- Stands on the circuit board of a robot joint, holds a small bearing and anchors a wire bundle.
- Datum: board's upper face, on the joint axis.
- Bearing 20 × 27 × 4, from 0.5 to 4.5 above the board. It must stay gripped at 50 K above room temperature.
- A tube of 18 mm bore turns in the bearing, up to ±360°, and ends at 4.5.
- Wire bundle, 4.8 mm thick, comes up through the tube. It twists, must not rub on the tube's end, and is tied 24.5 mm above the board, at the X side.
- Board: 1.6 mm thick, with two 2.3 mm fixing holes at Y = ±21 mm.
- Room above the board: 36 mm at the axis.
- Live electronics all round.
- 6,000 a year, three per arm.

A bearing seat, a smooth mouth for wires and a tie post in one piece suggest a moulding. Glass-filled PBT in its V0 grade is stiff and suits the place beside live parts.

The seat is bored after moulding, to 26.92 mm. If the plastic grows 40 millionths per kelvin more than steel, 50 K takes 27 × 50 × 0.00004 = 0.054 mm of the 0.08 mm grip, and some is left. A 1 mm step stops the bearing.

Above it a roof closes in to a mouth of 17.6 mm, narrower than the tube, so the wires lean on a still, rounded edge. The post rises from the roof to 28 mm, 3.5 mm past the tie, and a rib backs it up to 22.5 mm. It tapers for release.

Two bosses, 5 mm across with 1.8 mm pilot holes, take 2.2 mm tapping screws from under the board. Thin webs join them to the 1.8 mm wall.

CAD program (build123d, mm):

```python
"""Large encoder hub."""

import math
from types import SimpleNamespace
from build123d import *

LEAD_IN, EDGE = 0.5, 0.3
TAPPING = SimpleNamespace(size=2.2, length=6.5, pilot=1.8, boss=5)  # screws in the mouldings
O_RING = SimpleNamespace(cord=1, groove=0.75, corner=1.4)  # squeezed by 25 % in a groove and by 18 % in a chamfered corner
SPIGOT = 5
SLIDE_LAP = 3
SLIDE_INSET = 1.6
TUBE_WALL = 1
TUBE_FOOT = 1
BOARD_POST = 20
BOARD = 1.6
STAR = 1.5
WASHER = 1
WAVE_LIFT = 0.6
MOUTH_LIP = 0.2
PIN = SimpleNamespace(collar_height=3, stem=3, top=14, stroke=3, spare=0.5)
SPRING = SimpleNamespace(wire=0.25, outer=3.6, coils=8, free=15, fitted=7, pocket=4)  # 0.66 N with the pin up, 1.06 N with it down
HUB = SimpleNamespace(wall=1.8, lift=0.5, bearing=4, roof=5, height=6.5, angles=(90, 270))
GUARD = SimpleNamespace(wall=1.8, air=1, height=18.5, boss=6.5, ties=6)
TIE_POST = SimpleNamespace(width=4.5, tie=8, spare=3.5, draft=0.6)


class Module(SimpleNamespace):
    """A joint module. Its origin is where the joint axis crosses the side port's; +Z points to the lid and +X out of the port."""

    def __init__(j, **sizes):
        super().__init__(**sizes)
        j.rim_top = j.rim - j.out
        j.rim_r = j.r - 0.3
        j.end = j.rim_top + j.gap
        j.slide_r = j.r - SLIDE_INSET
        j.skirt_r, j.skirt_top = j.slide_r + 0.05, j.end + j.gap + SLIDE_LAP + 0.5
        j.gear_face = j.hub - j.out
        j.gear_top = j.gear_face + j.gear_length
        j.gear_room_r = j.gear_r + 0.25
        j.brim_r = j.gear_circle - j.screw
        j.cam_top = j.gear_face + j.spline_length - 0.5
        j.shoulder = j.gear_top + j.plate
        j.front_bearing = j.gear_face - 0.5 - j.bearing_width
        j.rear_bearing = j.shoulder - 1.5 - j.bearing_width
        j.stack_bottom = j.shoulder + 1 + j.winding
        j.stack_top = j.stack_bottom + j.stack
        j.lip_r = j.stator_r - 1.2
        j.room_r = j.r - j.wall
        j.star = j.deck + 3.5
        j.springs = j.star - WASHER - WAVE_LIFT - 2 * j.wave
        j.brake, j.circlip = j.springs - WASHER, j.star + STAR + WASHER
        j.washers = (j.brake, j.star - WASHER, j.star + STAR)
        j.disc, j.shaft_top = j.deck + 10, j.deck + 14
        j.disc_seat, j.disc_hub, j.key_floor = j.brake_r - 0.5, j.brake_r + 2.5, j.brake_r - j.key_depth
        j.board, j.board_r = j.deck + BOARD_POST, j.room_r - 0.6
        j.post_top = j.board + BOARD + j.lid_post
        j.board_top, j.tube_bearing = j.board + BOARD, j.board + BOARD + HUB.lift
        j.tube_bottom, j.tube_top = -j.out - SPIGOT - TUBE_FOOT, j.tube_bearing + HUB.bearing
        j.wire_r, j.foot_r, j.ring_seat = j.neck_r - TUBE_WALL, j.tube_r + 0.5, j.shaft_top + 1
        j.mouth_r, j.hub_circle = j.wire_r - MOUTH_LIP, j.ring_r + 3
        j.brim_register, j.spline_register = j.brim_r + 0.8, j.pitch_r + 1.8
        j.star_r, j.pin_collar, j.pin_bore = j.pin_circle - PIN.stem / 2 - 0.4, j.pin + 3, j.pin_guide + SPRING.fitted
        j.guard_r = j.star_r + GUARD.air + GUARD.wall / 2
        j.tie_angle = math.degrees(GUARD.ties / j.guard_r)
        j.lid_plane = Plane((0, 0, j.seam), x_dir=Vector(1, 0, 0).rotate(Axis.Y, -j.slope), z_dir=Vector(0, 0, 1).rotate(Axis.Y, -j.slope))
        j.port_face = Location(Plane((j.port, 0, 0), x_dir=(0, 0, 1), z_dir=(1, 0, 0)))
        j.gear_angles = [(k + 0.5) * 360 / j.gear_screws for k in range(j.gear_screws)]
        j.pin_place = Rot(0, 0, j.pin_angle) * Pos(j.pin_circle, 0, 0)
        j.disc_reader, j.ring_reader = Pos(j.disc_r - 3, 0, 0), Rot(0, 0, 180) * Pos(j.ring_r - 2, 0, 0)


LARGE = Module(
    name="Large", r=59, port_r=58, out=67, port=68.85, rim=3, gap=4.5, seam=42, slope=18, top=68.5, lid_edge=7, lid_tab=(24, 44), tab_turn=0,
    post_circle=50.5, post_angles=(45, 135, 225, 315), rated=108, peak=150,
    wall=3.5, hub=7, spigot_r=47, port_mouth=O_RING.corner, screw=4, seam_circle=52, seam_angles=(30, 60, 90, 120, 150, 210, 240, 270, 300, 330),
    seam_screw=12, seam_thread=9.7, washer=0.5, keyhole=8.6, twist=11, counterbore=7.6, flange_screw=25,
    gear_size=25, gear_r=55, gear_length=34, ring_length=21, brim=3.5, spline_r=42.5, spline_length=12, pitch_r=32,
    gear_circle=51, spline_circle=38.5, gear_screws=12, gear_screw=35, gear_thread=8, plate=4,
    bearing="6807", journal_r=17.5, bearing_r=23.5, bearing_width=7, preload=0.45, bore_r=12.5, brake_r=15,
    tube_r=11, neck_r=10, hub_bearing="6704", hub_r=13.5, hub_press=0.04, tie=18, guard_angle=34, pin=6, pin_guide=16,
    stator_r=42.5, rotor_r=25.5, stack=16, winding=5, deck=8, way=44, lid_post=30,
    pockets=((57, 123), (165, 213), (237, 303)), pocket_depth=16,
    pin_circle=48, pin_angle=153, washer_r=21, wave=0.7, key=5, key_depth=1.5, groove=(0.7, 1.6), clip=1.5, disc_r=27, ring_r=18,
    star_ring=21.5, star_root=22, star_blend=20, star_window=((25, 2.5), (30, 1.5)),
    bundle=4.8, plugs={"J1": (24, 24), "J2": (-26, -5), "J3": (33, 11), "J4": (-14, 22), "J5": (17, -39.4), "J6": (-19, 41), "J7": (-26, 9)})
UP = (Align.CENTER, Align.CENTER, Align.MIN)
ROUND = "round"


def circle_of(radius, angles, z=0):
    return [Rot(0, 0, a) * Pos(radius, 0, z) for a in angles]


def chamfered(corners):
    """The outline through corners (r, z); a third number is that corner's chamfer."""
    points = []
    for before, corner, after in zip(corners[-1:] + corners[:-1], corners, corners[1:] + corners[:1]):
        here = Vector(corner[:2])
        ends = [here + (Vector(other[:2]) - here).normalized() * corner[2] for other in (before, after)] if len(corner) > 2 else [here]
        points += [(p.X, p.Y) for p in ends]
    return points


def section(corners):
    """The half section of a round piece. A square corner marked ROUND has a radius in place of its chamfer."""
    with BuildSketch(Plane.XZ) as half:
        with BuildLine():
            Polyline(chamfered([corner[:2] if ROUND in corner else corner for corner in corners]), close=True)
        make_face()
        for r, z, radius, _ in (corner for corner in corners if ROUND in corner):
            fillet(half.vertices().sort_by_distance((r, z))[0], radius)
    return half.sketch


def hub_inside(j, stock=0):
    """The bearing's seat, which is bored after moulding and still grips when warm, the lower half of the mouth, and the screw holes."""
    seat, top = j.hub_r - j.hub_press, HUB.lift + HUB.bearing
    with BuildPart() as room:
        revolve(section([(0, 0), (seat + EDGE, 0), (seat - stock, EDGE + stock), (seat - stock, top), (seat - 1, top), (seat - 1.2, HUB.roof), (j.mouth_r + EDGE, HUB.roof),
                         (j.mouth_r, HUB.roof + EDGE), (0, HUB.roof + EDGE)]), Axis.Z)
        with Locations(circle_of(j.hub_circle, HUB.angles)):
            Cylinder(TAPPING.pilot / 2, HUB.height, align=UP)
    return room.part


j = LARGE

outer, mouth = j.hub_r + HUB.wall, j.mouth_r
with BuildPart() as piece:
    with BuildSketch(Plane.XZ) as half:
        Polygon((mouth, 0), (outer + 0.1, 0), (outer, HUB.height), (mouth, HUB.height), align=None)
        fillet(half.vertices().group_by(Axis.Y)[-1], HUB.height - HUB.roof - EDGE)
    revolve(axis=Axis.Z)
    with BuildSketch():
        with Locations(circle_of((outer + j.hub_circle - 1) / 2, HUB.angles)):
            Rectangle(j.hub_circle - outer + 1, HUB.wall)
    extrude(amount=HUB.roof, taper=1)
    with Locations(circle_of(j.hub_circle, HUB.angles)):
        Cone(TAPPING.boss / 2, TAPPING.boss / 2 - 0.1, HUB.height, align=UP)
    with BuildSketch(Plane.XY.offset(HUB.roof + LEAD_IN)):
        with Locations((mouth + HUB.wall / 2 + 0.1, 0)):
            SlotOverall(TIE_POST.width, HUB.wall, rotation=90)
    extrude(amount=j.tie + TIE_POST.spare + 1, taper=TIE_POST.draft)
    with BuildSketch(Plane.XY.offset(HUB.roof + LEAD_IN)):
        with Locations((mouth + HUB.wall / 4, 0)):
            Rectangle(2 * HUB.wall, HUB.wall - EDGE, align=(Align.MIN, Align.CENTER))
    extrude(amount=j.tie - 1, taper=TIE_POST.draft)
    add(hub_inside(j), mode=Mode.SUBTRACT)

result = piece.part
```
